This upright joins the floor plate of a robot's pedestal to the plate that the robot stands on.

- Heights from the floor: the floor plate's top is at 40 mm, the upper plate's underside at 412 mm. Both are welded to the column.
- Eight M20 floor anchors stand inside it, on a 250 mm circle. A fitter must reach them with hand and spanner, with the robot in place.
- Four ribs 30 mm thick are welded to its outside, at 45°, 135°, 225° and 315°. Access is from the 0° and 90° sides.
- The robot's M20 screws enter the upper plate 233 mm from the axis, at the ribs' mid-angles.
- Condensate drips in from above and must get out.
- Overturning moment: 7,840 N m for an instant.
- 150 a year; wet surroundings.

A round tube resists bending equally from every side. Its length is 412 − 40 = 372 mm. I choose S235, 400 mm outside with a 12 mm wall. Tube is stocked at 406.4 mm, not at 400, so this one is rolled from 12 mm plate and welded through its full thickness along one seam, at 180°, clear of holes and ribs. The outside stays 23 mm clear of the robot's screw threads, and the 376 mm inside leaves room round the anchors.

Two hand holes, 180 wide and 200 high with 30 mm corners, face 0° and 90°. Their middles are 150 mm above the floor plate. They are the weak section: about 600 cm³ of section modulus is left there, so 7,840 N m gives about 13 MPa even without help from the ribs. Each hole also ends some 48 mm short of the nearest rib, which leaves room to weld.

A 10 mm drain sits below the 90° hole. Its lower edge is 3 mm above the floor plate, so little water stays. The weld must not close it.

CAD program (FreeCAD, mm):

```python
"""Pedestal column. z = 0 is the floor plate's top, 40 above the floor; 0° is +x and 90° is +y."""

import FreeCAD as App
import Part
from FreeCAD import Vector

PEDESTAL_H = 450

PLATE = 40
TOP_T = 38
COLUMN_D, COLUMN_WALL, COLUMN_H = 400, 12, PEDESTAL_H - PLATE - TOP_T
OVERRUN = 10  # the cutters stand out of the column by this much


def hand_hole(w, h, r, depth, z):
    """A cutter with round corners for an opening on the far side (+y), its middle at height z."""
    box = Part.makeBox(w, depth + OVERRUN, h, Vector(-w / 2, COLUMN_D / 2 - depth, z - h / 2))
    return box.makeFillet(r, [e for e in box.Edges if e.BoundBox.YLength > 1])


far = hand_hole(180, 200, 30, 36, 150)
front = far.rotated(Vector(0, 0, 0), Vector(0, 0, 1), -90)
HAND_HOLES = [front, far]  # hand and spanner reach the anchors
COLUMN_DRAIN = Part.makeCylinder(
    10 / 2, COLUMN_WALL + 1 + OVERRUN, Vector(0, COLUMN_D / 2 - COLUMN_WALL - 1, 8), Vector(0, 1, 0)
)

column = Part.makeCylinder(COLUMN_D / 2, COLUMN_H)
column = column.cut(Part.makeCylinder(COLUMN_D / 2 - COLUMN_WALL, COLUMN_H))

result = column.cut([COLUMN_DRAIN, *HAND_HOLES])
Part.show(result)
```
